The brush roller of a robot vacuum sits in an ABS frame that rocks on two pins, so that it follows the floor. The pins lie in open half-round saddles in the chassis. Your part closes a saddle from above.

Datum: the pin's axis, and the middle of the frame's arm from which the pin grows.
- Pin 4 mm in diameter, reaching 7 mm from the datum. The arm's own half thickness is 1.6 mm.
- Saddle 4.25 mm in bore. The chassis around it is flat at the height of the pin's axis.
- A post 11.5 mm from the datum, its top at the same height, with a 2.3 mm pilot hole.

The frame rocks through 8 degrees, all day, in dust and without grease. If the robot grounds on a sill, up to 35 N can push one pin upward. 600,000 a year; the same piece must serve both sides.

The pin rubs dry in this part, so I mould it in acetal, which slides well on ABS and needs no bush.

It is a block 13 x 9 x 3.6 mm with a half bore of 4.25 mm underneath, which completes the saddle's circle. It starts 2 mm from the datum, 0.4 mm clear of the rocking arm, and so covers 5 mm of the pin. The bore stops at 7.4 mm, and beyond it the block lies flat on the chassis. One 3.3 mm hole takes a thread-forming screw into the post.

The weakest section is at that hole. With 35 N on the pin's middle, 7 mm away, the stress is 35 x 7 x 6 / (5.7 x 3.6²) = 20 MPa, about a third of what acetal stands.

The shape is symmetrical about the pin's axis, so turning it round makes it fit the other side.

The part in build123d (millimetres):

```python
"""Pivot cap."""

from math import radians, tan
from build123d import *

DRAFT = 1
CLEAR = 3.3
FLOAT_PIN_D = 4
CAP_SCREW = 11.5
CUT = Mode.SUBTRACT
ACROSS = Plane.YZ  # sketch (y, z), depth +x


def drafted(outline, start, end, draft=DRAFT, plane=Plane.XY):
    """The outline at depth start, carried to depth end; it narrows by the draft on the way."""
    face, way = outline.faces()[0], Vector(0, 0, end - start)
    solid = Solid.extrude(face.moved(Pos(0, 0, start)), way)
    if draft:
        sides = [f for f in solid.faces() if abs(f.normal_at().Z) < 0.5]
        solid = solid.draft(sides, Plane((0, 0, start), z_dir=way), draft)
    return solid.moved(plane.location)


def peg(at, diameter, start, end, draft=DRAFT, plane=Plane.XY):
    """A round boss, pin or core that has its diameter at depth start."""
    length, foot = abs(end - start), Plane((*at, start), z_dir=(0, 0, end - start))
    tip = diameter / 2 - length * tan(radians(draft))
    solid = Solid.make_cone(diameter / 2, tip, length, foot) if draft else Solid.make_cylinder(diameter / 2, length, foot)
    return solid.moved(plane.location)


def outline_of(points, radius=0):
    with BuildSketch() as sketch:
        face = Face(Wire.make_polygon([(*p, 0) for p in points]))
        add(face if face.normal_at().Z > 0 else -face)
        if radius:
            fillet(sketch.vertices(), radius)
    return sketch.sketch


def frame(x0, x1, y0, y1, radius=0):
    (x0, x1), (y0, y1) = sorted((x0, x1)), sorted((y0, y1))
    return outline_of([(x0, y0), (x1, y0), (x1, y1), (x0, y1)], radius)


def slab(x0, x1, y0, y1, start, end, draft=DRAFT, radius=0, plane=Plane.XY):
    return drafted(frame(x0, x1, y0, y1, radius), start, end, draft, plane)


with BuildPart() as cap:
    add(slab(2, CAP_SCREW + 3.5, -4.5, 4.5, 0, 3.6, DRAFT, 1))
    add(peg((0, 0), FLOAT_PIN_D + 0.25, 0, 7.4, 0, ACROSS), mode=CUT)
    with Locations((CAP_SCREW, 0)):
        Hole(CLEAR / 2)

result = cap.part
```
